This pinion takes the drive from a small water turbine, at 600 rpm and up to 0.18 N m, to a wheel of 54 teeth, module 1.25 and 20° pressure angle, whose axis is 45 mm away. Along the shaft from the turbine's middle, a ball bearing ends at 38 mm, where its inner ring is 10.2 mm across and its outer ring begins at 10.3 mm; a housing wall with a 15 mm opening ends at 41.5 mm; the wheel's teeth lie from 51 to 59 mm; and a clip sits at 59.6 mm. The shaft is 5.96 mm across with a flat 2.4 mm from its axis, pool water runs through the teeth without any grease, and the yearly need is 20,000.

The centre distance settles the teeth: 2 × 45 / 1.25 = 72, less 54, leaves 18. At 0.18 N m the tooth force is 0.18 / 0.01125 = 16 N. Over 7.5 mm of shared face that is about 5.5 MPa at the root, so moulded acetal carries it, and it runs wet without grease.

The teeth are 8 mm wide and end at 59.5 mm, 0.1 mm from the clip. A sleeve reaches back through the wall's opening to the bearing, so no separate spacer is needed. It is 9.6 mm across at that end and touches only the inner ring.

A recess in the outer face leaves a 2.2 mm rim and a 2.5 mm web, so there is no thick lump to sink as it cools. The D bore is formed by two pins that meet in the middle. It is true to size over the central 14 mm and drafted beyond, so that the pins draw.

CAD program (build123d, mm):

```python
"""Turbine pinion."""

import math
from build123d import *

WALL = 2.5
RIB = 2.2
DRAFT = 0.6
LEAD_IN = 0.4
LAND = 7
BEARING_BORE = 6
BEARING_WIDE = 6
BEARING_IN = 32
TURBINE_FLAT = 2.4
SPACER_D = 9.6
FINE = 1.25
BACKLASH = 0.25
FACE = 8
TURBINE_TEETH = 18
LAY_IN = 43


def lean(height, angle=DRAFT):
    return abs(height) * math.tan(math.radians(angle))


def polar(r, angle):
    return r * math.cos(math.radians(angle)), r * math.sin(math.radians(angle))


def shape(points, plane=Plane.XY, r=0):
    """A face through points, with its corners rounded to r."""
    face = Face(Wire.make_polygon([Vector(p) for p in points]))
    return plane * (face.fillet_2d(r, face.vertices()) if r else face)


def section_of(*points):
    """A half section (radius, z) to revolve about z."""
    return shape(points, Plane.XZ)


def post(x, y, d, root, tip, angle=DRAFT):
    """A drafted boss or cored hole along z: d across at its tip, wider at its root."""
    return Solid.make_cone(d / 2 + lean(tip - root, angle), d / 2, abs(tip - root), Plane((x, y, root), x_dir=(1, 0, 0), z_dir=(0, 0, tip - root)))


def bore(d, mouth, end, x=0, y=0, through=True, flat=None, land=LAND):
    """A seat with a lead-in at each open end. It is true to size over a land, and drafted from there outward. flat: a D bore."""
    way, middle = math.copysign(1, end - mouth), (mouth + end) / 2 if through else end
    flare = max(abs(middle - mouth) - LEAD_IN - land, 0)
    wall = [(LEAD_IN + lean(flare), mouth), (lean(flare), mouth + way * LEAD_IN), *[(0, middle - way * land)] * (flare > 0)]
    wall += [(grow, 2 * middle - z) for grow, z in wall[::-1]] if through else [(0, end)]
    hole = Solid.revolve(section_of((0, mouth), *[(d / 2 + grow, z) for grow, z in wall], (0, end)), 360, Axis.Z)
    if flat:
        hole -= Solid.extrude(Pos(0, d) * section_of((d, mouth), *[(flat + grow, z) for grow, z in wall], (d, end)), (0, -2 * d, 0))
    return Pos(x, y) * hole


def gear_outline(module, teeth, z=0, turn=0, tip=1.0, root=1.25, backlash=BACKLASH, mitre=False):
    """Involute teeth at height z, one of them at turn. A mitre gear's are those of its back cone, drawn in toward the apex."""
    stretch = math.sqrt(2) if mitre else 1
    pitch = module * teeth / 2 * stretch
    base, low, high = pitch * math.cos(math.radians(20)), pitch - root * module, pitch + tip * module

    def involute(r):
        pressure = math.acos(min(base / r, 1))
        return math.tan(pressure) - pressure

    def point(r, k, flank):
        half = math.degrees((math.pi * module - backlash) / (4 * pitch) + involute(pitch) - involute(r)) * stretch
        return Vector(*polar(z * r / (2 * pitch - r) if mitre else r, turn + 360 * k / teeth + flank * half), z)

    start = base if base > low + 0.1 * module else low
    flank, edges = (start, (2 * start + high) / 3, high), []
    for k in range(teeth):
        edges += [Edge.make_three_point_arc(*(point(r, k, -1) for r in flank)), Edge.make_line(point(high, k, -1), point(high, k, 1)),
                  Edge.make_three_point_arc(*(point(r, k, 1) for r in flank[::-1]))]
        gap = [point(start, k, 1), *([point(low, k, 1), point(low, k + 1, -1)] if start > low else []), point(start, k + 1, -1)]
        edges += [Edge.make_line(a, b) for a, b in zip(gap, gap[1:])]
    return Face(Wire(edges))


def root_r(module, teeth):
    return module * (teeth / 2 - 1.25)


def spur(module, teeth, z0, z1, hub_d, web, turn=0):
    """A moulded gear from z0 to z1: rim, hub, and a web from web to web + WALL."""
    inside = 2 * (root_r(module, teeth) - RIB)
    with BuildPart() as gear:
        extrude(gear_outline(module, teeth, z0, turn), z1 - z0, dir=(0, 0, 1))
        for mouth, floor in ((z0, max(web, z0)), (z1, web + WALL)):
            if mouth != floor:
                add(post(0, 0, inside, mouth, floor) - post(0, 0, hub_d, floor, mouth), mode=Mode.SUBTRACT)
    return gear.part


top = LAY_IN + 2 * FACE + 0.5
with BuildPart() as pinion:
    add(spur(FINE, TURBINE_TEETH, top - FACE, top, SPACER_D, top - FACE))
    add(post(0, 0, SPACER_D, top - FACE, BEARING_IN + BEARING_WIDE))
    add(bore(BEARING_BORE, top, BEARING_IN + BEARING_WIDE, flat=TURBINE_FLAT + 0.04), mode=Mode.SUBTRACT)

result = pinion.part
```
